A pallet stopper's rod is raised and lowered by this screw, turning at 1,200 rpm with up to 550 N along it and 0.59 N m at its foot; it must hold still without power. Heights are from the top face of its two bearings, which have 6 mm bores and are 12 mm high together. Below them come an M6 x 0.75 ring nut 5.5 mm high and a pulley with a 5 mm bore, from -18.2 to -36 mm, driven by a 2 x 2 x 8 mm key centred at -28 mm. Above, a bearing cap 4 mm thick leaves a 14 mm hole. A greased bronze nut, Tr8 x 1.5 and 18 mm long, travels with its lower face from 4 to 35 mm. A fitter must be able to turn the screw from below through a 6 mm hole. Yearly need: 400.

Holding without power comes from the thread: 1.5 mm of lead on a 7.25 mm mean diameter is 3.8°, below the friction angle of greased steel on bronze, about 6°.

I turn the screw from C45, cut the thread against the tailstock and grind the 6 mm journal for the bearings. A collar 9.5 mm across and 1.5 mm high rests on the upper bearing and clears the cap's 14 mm hole. A 3 mm relief follows, so the threading tool can run out. The thread goes from 4.5 to 52.5 mm, which keeps all but half a millimetre of the nut engaged at either end.

The foot steps down to 4.98 mm for the pulley, ends at -35 mm and has a keyway 1.2 mm deep. Before the keyway is counted, 0.59 N m gives about 24 MPa there. A slot 1 mm wide and 1.5 mm deep in the end takes a screwdriver.

The part in CadQuery (millimetres):

```python
"""Lead screw. z = 0 is the collar's face that stands on the bearings."""

from math import radians, tan
import cadquery as cq

EDGE, LEAD_IN = 0.3, 0.5  # broken edges; chamfers at bores and spigots
SHAFT_D = 5
KEY_W, KEY_L, KEY_Z, KEY_SINK = 2, 8, 13, 1.2
BOX_H = 26
RELEASE_SLOT = 1
RELEASE_DEPTH = 1.5
BEARING_BORE = 6
BEARING_W = 6
SHOULDER_H = 3
BEARING_Z = BOX_H + SHOULDER_H
CAP_Z = BEARING_Z + 2 * BEARING_W
SCREW_D = 8
LEAD = 1.5
SCREW_ROOT = 6.2
FLANK = 15
BACKLASH = 0.08
SCREW_UP, SCREW_DOWN, SCREW_COLLAR_D, SCREW_COLLAR_H, SCREW_RELIEF, CENTRE_DEPTH = 52.5, 35, 9.5, 1.5, 3, 1.5
RING_H = 5.5
DOWN = (0, 0, -1)


def disc(d, z0, z1):
    return cq.Workplane("XY", origin=(0, 0, z0)).circle(d / 2).extrude(z1 - z0)


def make_key(at):
    return cq.Workplane("YZ", origin=at).slot2D(KEY_L, KEY_W, 90).extrude(-KEY_W)


def groove_width(d):
    """Width of the thread's groove at a diameter."""
    rise = (d - (SCREW_D - LEAD / 2)) * tan(radians(FLANK))
    return LEAD / 2 + BACKLASH + rise


def thread_turn(root, mouth):
    """One right-hand turn of the groove, which starts on +x at z = 0."""
    a, b = groove_width(root) / 2, groove_width(mouth) / 2
    helix = cq.Wire.makeHelix(1000 * LEAD, 1000 * LEAD, 1000 * root / 2).scale(0.001)
    return (
        cq.Workplane("XZ")
        .polyline([(root / 2, -a), (mouth / 2, -b), (mouth / 2, b), (root / 2, a)])
        .close()
        .sweep(cq.Workplane(obj=helix), isFrenet=True)
    )


thread_end = -2 * BEARING_W - RING_H
start = SCREW_COLLAR_H + SCREW_RELIEF
turn = thread_turn(SCREW_ROOT, SCREW_D + 0.2)

shaft = disc(SHAFT_D - 0.02, -SCREW_DOWN, thread_end).edges("<Z").chamfer(EDGE)
journal = disc(BEARING_BORE, thread_end - 0.7, 0).edges("<Z").chamfer(EDGE)  # ground k5 journal, M6 x 0.75 below it
screw = disc(SCREW_D, start, SCREW_UP).edges(">Z").chamfer(LEAD_IN)
centre = cq.Solid.makeCone(
    CENTRE_DEPTH * tan(radians(30)), 0, CENTRE_DEPTH, cq.Vector(0, 0, SCREW_UP), cq.Vector(*DOWN)
)

body = (
    shaft
    .union(journal)
    .union(disc(SCREW_COLLAR_D, 0, SCREW_COLLAR_H))
    .union(disc(SCREW_ROOT - 0.2, 0, start))
    .union(screw)
    .cut(cq.Workplane(obj=centre))
    .cut(make_key((KEY_SINK - SHAFT_D / 2, 0, KEY_Z - CAP_Z)))
    .cut(cq.Workplane("XY", origin=(0, 0, -SCREW_DOWN)).box(SCREW_D, RELEASE_SLOT, 2 * RELEASE_DEPTH))
)
for i in range(-1, round((SCREW_UP - start) / LEAD) + 1):
    body = body.cut(turn.translate((0, 0, start + i * LEAD)), clean=False)

result = body
```
